A thin air nozzle hangs beside the wall of a vibrating bowl and blows wrongly lying parts off a ledge. It is held only at its top. We want a small stay that ties its lower end to the wall, so that the jet keeps its aim.

The nozzle is an upright steel tube, 3 mm in diameter. Its axis is 15.2 mm from the outside of the wall, which is a stainless cylinder of radius 193.5 mm. Below its holder the tube is straight for 41 mm and then bends away from the wall; the stay belongs just above that bend. The wall must not be drilled.

The free tube weighs under 2 g, and the bowl shakes it with about 42 g at 120 Hz, so the force stays below 1 N. Water and mild cleaner reach the spot. One per machine, 60 machines a year.

Less than 1 N has to be carried across 15 mm, so a bent wire is enough. I take 1.6 mm stainless wire, 304 like the wall, and silver braze both ends.

At the nozzle the wire makes half a turn and runs back 4 mm toward the wall. The hook is 3.1 mm wide inside for the 3 mm tube, which leaves 0.05 mm all round for the braze. Being open on one side, it can be slipped on from there and needn't be threaded over the bent tip.

At the wall a round wire would touch only along a line. The last 8 mm are therefore hammered flat to 0.64 x 3.2 mm, which gives 26 mm² of joint. This foot runs upright, because a cylinder is straight in that direction, and it stands 0.1 mm off the wall for the braze. A 2 mm transition leads from the flat to the round wire, so that the section doesn't change abruptly where the stay is shaken.

The part in CadQuery (millimetres):

```python
"""Nozzle stay. A wire from the wall (the band), with a hook round the nozzle at the origin.

Drawn upside down: as fitted, +z points down the nozzle, and the foot runs up from the hook.
"""

from math import hypot
import cadquery as cq

SEAM = 0.1
BOWL_R = 190.5
BAND_T = 3
BAND_R = BOWL_R + BAND_T
JET_LUG_T = 8
JET_BODY = 12
JET_NOZZLE_Y = -22
NOZZLE_D = 3
STAY_D = 1.6
STAY_FOOT = 8
STAY_END = 4
STAY_R = (NOZZLE_D + SEAM + STAY_D) / 2
STAY_FLAT_T, STAY_FLAT_W, STAY_BLEND = 0.4 * STAY_D, 2 * STAY_D, 2  # the foot is hammered flat
NOZZLE_X = BAND_R + JET_LUG_T + JET_BODY / 2
STAY_L = hypot(NOZZLE_X, JET_NOZZLE_Y) - BAND_R - SEAM - STAY_FLAT_T / 2

path = (
    cq.Workplane("XY")
    .moveTo(-STAY_END, -STAY_R)
    .lineTo(0, -STAY_R)
    .threePointArc((STAY_R, 0), (0, STAY_R))
    .lineTo(STAY_R - STAY_L, STAY_R)
    .tangentArcPoint((-STAY_L, STAY_R, -STAY_R), relative=False)
)
round_wire = (
    cq.Workplane("YZ", origin=(-STAY_END, -STAY_R, 0))
    .circle(STAY_D / 2)
    .sweep(path)
)

flat = cq.Workplane("XY", origin=(-STAY_L, STAY_R, -STAY_R - STAY_BLEND))
foot = flat.rect(STAY_FLAT_T, STAY_FLAT_W).extrude(-STAY_FOOT)
blend = (
    cq.Workplane("XY", origin=(-STAY_L, STAY_R, -STAY_R - STAY_BLEND))
    .rect(STAY_FLAT_T, STAY_FLAT_W)
    .workplane(offset=STAY_BLEND)
    .circle(STAY_D / 2)
    .loft()
)

result = round_wire.union(blend).union(foot)
```
